- Foot that stands a curved rail's end off a steel shell of 330 mm radius. It is pressed on by a strap at 500 to 750 N, with no fixing to the shell.
- Datum: shell axis, the block's centre line and mid-height.
- A riser sits on its outer side, 341.45 mm from the axis. Two lines of M4 screws, 1.88 degrees to each side and radial, hold it at 12 mm above and below mid-height. Their tips reach in to radius 331.75.
- A steel end stop, 24 mm high, sits on either screw line, with M4 screws 32 and 44 mm below mid-height. It takes 404 N sideways.
- A sensor passes 51 mm below mid-height.
- 900 a year. Six plainer supports in each set, 1,800 a year, need the same seat and height.

A flat-bottomed block would rock on the curved shell. This one stands on two feet with a 38 mm relief between them. The shell rises 0.55 mm over that width and the relief is 2 mm deep, so only the feet touch.

The outer side has three facets. The outer two stand square to the splayed screws, so riser and stop seat flat.

Feet, relief and facets all run straight through, so one extruded 6063 section serves this block and the six plainer supports: 2,700 pieces of 100 mm, or 270 m a year. Each is sawn, drilled and tapped. The 100 mm length ends 50 mm below mid-height, 1 mm clear of the sensor.

Eight M4 threads let the stop go on either side, so one piece serves both ends of the track. Over the relief the block is 10 mm thick, and the riser's screws hold in 9.7 mm of thread.

The model, in CadQuery:

```python
"""End block. It takes an end stop on either side.

The origin lies at mid-height on the centre line, level with the feet and 329.45 mm from the shell's axis; -y points outward, z up.
"""

import math
import cadquery as cq

SHELL_R = 330
RAIL_R = 366  # to the middle of the strip
POST_Z = 12
SCREW_PAIR = 12  # from the centre line to each line of screws, measured along the rail; 11.2 on the block's face
BLOCK_W, BLOCK_T, BLOCK_L = 44, 12, 100
BLOCK_RELIEF_W, BLOCK_RELIEF = 38, 2  # leaves two feet to stand on the curved shell
BLOCK_FOOT_R = math.sqrt(SHELL_R**2 - (BLOCK_RELIEF_W / 2) ** 2)
BLOCK_FACE_R = BLOCK_FOOT_R + BLOCK_T
SCREW_SPLAY = math.degrees(SCREW_PAIR / RAIL_R)
STOP_H = 24
STOP_SCREW_Z = 6
STOP_Z = (STOP_H - BLOCK_L) / 2


def both_sides(half):
    """The points of an outline's right half, and their mirror image."""
    return half + [(-x, y) for x, y in half[::-1]]


def facets(height, width):
    """Half of a face so high over a block's feet: three facets that stand square to the screws."""
    splay = math.radians(SCREW_SPLAY)
    flat = (BLOCK_FOOT_R + height) * math.tan(splay / 2)
    return [(width / 2, (width / 2 - flat) * math.tan(splay) - height), (flat, -height)]


def block_section():
    """One extruded section for all blocks, with two feet."""
    half = [(BLOCK_RELIEF_W / 2, -BLOCK_RELIEF), (BLOCK_RELIEF_W / 2, 0), (BLOCK_W / 2, 0), *facets(BLOCK_T, BLOCK_W)]
    return both_sides(half)


def thread_plane(splay, under=0):
    """A plane on the facet, or so far under it, with x pointing up the block and z out of the face."""
    a = math.radians(splay)
    r = BLOCK_FACE_R - under
    return cq.Plane(
        origin=(r * math.sin(a), BLOCK_FOOT_R - r * math.cos(a), 0),
        xDir=(0, 0, 1),
        normal=(math.sin(a), -math.cos(a), 0),
    )


heights = (-POST_Z, POST_Z, STOP_Z - STOP_SCREW_Z, STOP_Z + STOP_SCREW_Z)

block = cq.Workplane("XY").polyline(block_section()).close().extrude(BLOCK_L / 2, both=True)
for splay in (-SCREW_SPLAY, SCREW_SPLAY):
    threads = (
        cq.Workplane(thread_plane(splay, under=-0.5))
        .pushPoints([(z, 0) for z in heights])
        .circle(4 / 2)
        .extrude(-BLOCK_T)
    )
    block = block.cut(threads)

result = block
```
